- Closes the top of a clear tube that stores a dry ice cream topping, such as nuts or sprinkles.
- Tube: 70 mm outside, 66 mm inside, upright, with a plain sawn end.
- Three tubes stand in a row, 80 mm apart, and each lid must lift off without moving the next.
- An attendant takes it off by hand for refilling, often with gloves on, and washes it.
- It keeps out dust and most of the cabinet's damp air. It needn't seal tightly.
- Load: only its own weight.
- Food contact. 600 a year, with no mould to be paid for.

Without a mould, the simplest lid is a solid disc turned from rod. Acetal is suited to food contact, washes well and needs no coating.

A plug 65 mm across and 8 mm long drops into the 66 mm tube. The 0.5 mm gap all round lets it go in easily even if the tube is slightly oval, and the chamfered end finds the opening. At about 60 g the lid stays down by its own weight, so it needs no catch or seal.

The flange is 76 mm across and 4 mm thick. It overhangs the tube by 3 mm, which is enough for gloved fingers to lift it from below, and leaves 4 mm to the neighbouring lid. Its upper edge is chamfered.

There are no grooves or hollows where crumbs could stay.

CAD program (OpenSCAD, mm):

```openscad
// Hopper lid.

$fn = 96;

HOPPER = [70, 2, 450];

LID_OUTSIDE = [
    [HOPPER[0] / 2 - 3.5, -8],
    [HOPPER[0] / 2 - 2.5, -7],
    [HOPPER[0] / 2 - 2.5, 0],
    [HOPPER[0] / 2 + 3, 0],
    [HOPPER[0] / 2 + 3, 3],
    [HOPPER[0] / 2 + 2, 4]
];

// Revolves about z; the line is [radius, z] and runs from the low end to the high end.
module turned(outside) {
    low = outside[0][1];
    high = outside[len(outside) - 1][1];
    rotate_extrude()
        polygon(concat([[0, low]], outside, [[0, high]]));
}

turned(LID_OUTSIDE);
```
